A sealed vehicle hull needs a tray, 60 a year, that hangs its control electronics under the deck in still air, with 27 W of heat and shocks of 5 g; contents and lid weigh about 2 kg. From its middle, four rubber mounts with M10 threads end 30 mm below the deck at x ±111, y ±180, and gearmotors beyond y ±168 rise to 99 mm below the deck. It holds boards of 100 x 100 and 160 x 110 mm, units of 76 x 110 x 30, 100 x 114 x 22.5 and two of 70 x 44 x 18 mm, and ten M12 and three SMA sockets whose plugs point lengthwise over the motors, and a lid is screwed to its two end walls.

The two boards side by side set the length and the units behind them the width, so the pan is 290 x 270 mm with 72 mm walls. It fits between the motors.

I cut it from 2 mm 5052, which bends well, and fold up four walls. Four tabs, 44 mm wide, continue from the long walls, rise to the mounts and turn outward, so there are no separate brackets. The tabs are bent first, while the sheet is still flat. With the pan's own 1 kg, a 5 g shock puts 37 N on each tab, 46 mm from its wall: about 58 MPa.

The closed box has some 0.24 m² of surface. Bare aluminium radiates poorly in still air, so the pan is anodised black; I estimate that it then runs about 11 K above the hull's air.

The socket holes lie 52 mm above the pan's underside, high enough for the plugs to pass over the motors. Board standoffs and lid nuts are pressed into plain holes.

CAD program (build123d, mm):

```python
"""Electronics pan. Four tabs rise from its long walls and hang from the rubber mounts.

The origin is the middle of the pan's underside, 126 mm below the deck, and z runs up.
Only DECK_Z, the deck's top, and BOX_Z, the pan's underside, are counted from the ground.
"""

import math
from collections import namedtuple
from build123d import *

PITCH = {3: 0.5, 4: 0.7, 5: 0.8, 6: 1, 8: 1.25, 10: 1.5, 12: 1.75}
CLEAR = {3: 3.4, 4: 4.5, 5: 5.5, 6: 6.6, 8: 9, 10: 11, 12: 13}
BOTH = (-1, 1)
X, Y, Z = Vector(1, 0, 0), Vector(0, 1, 0), Vector(0, 0, 1)
DECK_Z = 440
ARMOUR = 6


def module_holes(size):
    """Where the two screws of a unit stand that is held from underneath: 10 mm in from the ends of its longer side."""
    return [(s * (size[0] / 2 - 10), 0) if size[0] > size[1] else (0, s * (size[1] / 2 - 10)) for s in BOTH]


HANGER_X = 111
HANGER_Y = 180
HANGERS = [(s * HANGER_X, k * HANGER_Y) for s in BOTH for k in BOTH]
HANGER_H = 30
BOX_Z = 308
BOX_L = 290
BOX_W = 270
BOX_H = 72
BOX_T = 2
BOX_CORNER = 6
TAB_W = 44
TAB_Z = DECK_Z - ARMOUR - HANGER_H - BOX_Z
LID_SCREWS = [(s, k * 100, BOX_H - 12) for s in BOTH for k in BOTH]
BOX_SOCKETS = {"hit": (-1, -80), "stop": (-1, -56), "limit 2": (-1, -32), "encoder": (-1, -8), "inertial": (-1, 16), "limit 1": (-1, 40),
               "supply": (1, -124), "coils": (1, -98), "chain": (1, 102), "obstacle": (1, 126)}
COAX_SOCKETS = {"whip": (1, -66), "left antenna": (1, -46), "right antenna": (1, -26)}
BOX_SOCKET_Z = 52
WALL_HOLES = [(k, x, d) for sockets, d in ((BOX_SOCKETS, 12.2), (COAX_SOCKETS, 6.5)) for k, x in sockets.values()]
STANDOFF_D = 4.2
CLINCH_D = 5.4
BOARD_INSET = 4
CONTROLLER_AT, CONTROLLER_SIZE = (-84, -68), (100, 100)
POWER_AT, POWER_SIZE = (56, -66), (160, 110)
COMPUTER_AT, COMPUTER_SIZE = (98, 55), (76, 110, 30)
RELAY_AT, RELAY_SIZE = (0, 55), (100, 114, 22.5)
RECEIVER_AT, RADIO_AT, MODULE_SIZE = (-98, 80), (-98, 22), (70, 44, 18)


def board_holes(size):
    return [(s * (size[0] / 2 - BOARD_INSET), k * (size[1] / 2 - BOARD_INSET)) for s in BOTH for k in BOTH]


STANDOFFS = [(x + u, y + v) for (x, y), size in ((CONTROLLER_AT, CONTROLLER_SIZE), (POWER_AT, POWER_SIZE)) for u, v in board_holes(size)]
MODULES = [(COMPUTER_AT, COMPUTER_SIZE), (RECEIVER_AT, MODULE_SIZE), (RADIO_AT, MODULE_SIZE), (RELAY_AT, RELAY_SIZE)]
MODULE_SCREWS = [(x + u, y + v) for (x, y), size in MODULES for u, v in module_holes(size)]
Bore = namedtuple("Bore", "at along d depth tapped blind sink", defaults=(False, False, 0))


def drill(bores):
    """Cuts a table of holes. A blind thread has four pitches of core hole under it."""
    for bore in bores:
        with Locations(Plane(bore.at, z_dir=-bore.along)):
            if bore.sink:
                CounterSinkHole(bore.d / 2, bore.sink / 2, bore.depth, 90)
            else:
                Hole(bore.d / 2, bore.depth)
            if bore.tapped and bore.blind:
                Hole((bore.d - PITCH[bore.d]) / 2, bore.depth + 4 * PITCH[bore.d])


def folded(path, thickness, radius):
    """The section of a bent strip, from the corners of its middle line."""
    with BuildSketch() as section:
        with BuildLine():
            FilletPolyline(*path, radius=radius + thickness / 2)
        trace(line_width=thickness)
    return section.sketch


with BuildPart() as pan:
    t, x, y = BOX_T / 2, (BOX_L - BOX_T) / 2, (BOX_W - BOX_T) / 2
    reach = HANGER_Y + TAB_W / 2
    extrude(Plane.YZ * folded([(-y, BOX_H), (-y, t), (y, t), (y, BOX_H)], BOX_T, BOX_T), amount=BOX_L / 2 - BOX_CORNER, both=True)
    extrude(Plane.XZ * folded([(-x, BOX_H), (-x, t), (x, t), (x, BOX_H)], BOX_T, BOX_T), amount=BOX_W / 2 - BOX_CORNER, both=True)
    for at, side in HANGERS:
        k = math.copysign(1, side)
        extrude(Plane.YZ.offset(at) * folded([(k * y, BOX_H), (k * y, TAB_Z - t), (k * reach, TAB_Z - t)], BOX_T, BOX_T), amount=TAB_W / 2, both=True)
    drill([Bore((*at, TAB_Z), -Z, CLEAR[10], BOX_T) for at in HANGERS])
    drill([Bore((*at, BOX_T), -Z, d, BOX_T) for d, places in ((STANDOFF_D, STANDOFFS), (CLEAR[4], MODULE_SCREWS)) for at in places])
    drill([Bore((s * BOX_L / 2, v, w), -s * X, CLINCH_D, BOX_T) for s, v, w in LID_SCREWS])
    drill([Bore((x, k * BOX_W / 2, BOX_SOCKET_Z), -k * Y, d, BOX_T) for k, x, d in WALL_HOLES])

result = pan.part
```
